A rail cart's battery lies under an opening in its 12 mm deck, 1,180 mm across the cart and 760 mm along it, with corners of 10 mm radius. Design the plate that closes this opening flush. From the opening's centre, two level ledges at the deck's underside begin 325 mm away along the cart and run outward past the opening's edge. Seven ribs, 25 mm thick and 174 mm apart across the cart, support the plate between the ledges and stop 1.5 mm short of each. A load of 30 t may stand on it alone. The battery reaches 528 mm to either side, and nothing may drip on it. Plate and ribs weigh about 135 kg and come off by hoist, leaving nothing proud afterwards. Sixty a year, used indoors in dust.

Flush with a 12 mm deck and resting on ledges at its underside, the plate must be 12 mm thick. What remains is to show that this is enough. 30 t over its area is 0.33 MPa. Between ribs 149 mm is clear: 0.33 × 149² / 8 / 24 gives 38 MPa. At the ledges the plate alone takes over the ribs' load, at most 294 / 14 = 21 kN at each rib's end. Spread over 25 + 2 × 12 = 49 mm of plate, with a lever of 5 mm for gap, play and bearing, that is 21,000 × 5 / (49 × 24) = 89 MPa, against a yield point of 235.

It is laser cut from S235, which welds to the ribs. A gap of 1.5 mm all round makes it 1,177 x 757 mm, with the opening's 10 mm corners. Each end then lies on 53 mm of ledge. Left open, the gap at these ends would let a spill creep along the ledge under the plate and drip on the battery. Wherever the gap lies over a ledge, it is therefore filled flush with a non-hardening sealant each time the plate is laid, once the old sealant is scraped off and the plate is centred. Along the sides it opens 60 mm clear of the battery and can stay open.

For the hoist there are four M12 holes, tapped through the full thickness after welding. They sit 560 mm to either side and 250 mm along, outside both the outermost ribs and the battery, so a leaking hole doesn't drip on the cells. Flush set screws can close them.

CAD program (CadQuery, mm):

```python
"""Hatch."""

import cadquery as cq

DECK_T = 12
HATCH_W, HATCH_L, HATCH_GAP, HATCH_R = 1180, 760, 1.5, 10  # a flush hatch over the battery, borne by two ledges; over them its gap is filled with soft sealant
HATCH_EYE = 12
HATCH_EYE_AT = (560, 250)
BOTH = (-1, 1)
HATCH_EYES = [(s * HATCH_EYE_AT[0], e * HATCH_EYE_AT[1]) for s in BOTH for e in BOTH]

hatch = (
    cq.Workplane("XY")
    .rect(HATCH_W - 2 * HATCH_GAP, HATCH_L - 2 * HATCH_GAP)
    .extrude(DECK_T)
    .edges("|Z")
    .fillet(HATCH_R)
    .faces(">Z")
    .workplane(origin=(0, 0, DECK_T))
    .pushPoints(HATCH_EYES)  # tapped M12 for lifting eyes, to the sides of the battery, and closed by flush screws
    .hole(HATCH_EYE)
)

result = hatch
```
